A tripping solenoid, 30 mm in diameter, 44 mm long and under 0.2 kg, has to be held beside a breaker's steel mechanism plate with its axis parallel to the plate and 20 mm from it. It mounts by a threaded nose, M12 x 1 and 6 mm long with a 1 mm undercut at its root, and pushes with up to 28 N through that nose. Behind the mounting face a 20 mm collar moves on the same axis and must run free. The mechanism is shaken at each opening, so the solenoid may not work loose; 3,000 brackets a year.

An angle is enough: one leg holds the solenoid, the other lies flat on the mechanism plate and is welded there, so the bracket cannot shake loose. The screwed nose still could, so it goes in with medium-strength threadlocker and is tightened against the leg. The bracket is laser-cut from 4 mm DC01, 18 mm wide, and bent once with a 2 mm inner radius.

The sheet thickness comes from the thread. Four millimetres gives the M12 x 1 nose three turns beyond its undercut, and 2 mm of the nose still stands out behind. The tapped hole sits 20 mm from the welded face. The leg on the plate runs 30 mm back, and its inner face is 16 mm from the solenoid's axis, so the 20 mm collar passes it with 6 mm to spare.

The model, in FreeCAD:

```python
"""Actuator bracket."""

import FreeCAD as App
import Part
from FreeCAD import Vector

PLATE_T = 3  # cradle, breaker and mechanism plates
MECH_X = 35  # inner faces of the mechanism plates, from the breaker's middle
MECH_OUT = MECH_X + PLATE_T
SHELF_T = 4
ACTUATOR_X = -58


def pad(start, end, points):
    """Extrudes a polygon along Z from start to end."""
    corners = [Vector(x, y, start) for x, y in points]
    face = Part.Face(Part.makePolygon(corners + corners[:1]))
    return face.extrude(Vector(0, 0, end - start))


def round_corner(shape, x, y, r):
    """Fillets the upright edge at x, y, which is centred on Z = 0."""
    edges = [e for e in shape.Edges if e.CenterOfMass.isEqual(Vector(x, y, 0), 1e-5)]
    return shape.makeFillet(r, edges)


outer_x = -MECH_OUT - ACTUATOR_X
inner_x = outer_x - SHELF_T
inner_r = 2

part = pad(-9, 9, [(-11, 0), (outer_x, 0), (outer_x, 30), (inner_x, 30), (inner_x, SHELF_T), (-11, SHELF_T)])
part = round_corner(part, outer_x, 0, inner_r + SHELF_T)
part = round_corner(part, inner_x, SHELF_T, inner_r)
part = part.cut(Part.makeCylinder(12 / 2, SHELF_T, Vector(0, 0, 0), Vector(0, 1, 0)))

result = part
Part.show(result)
```
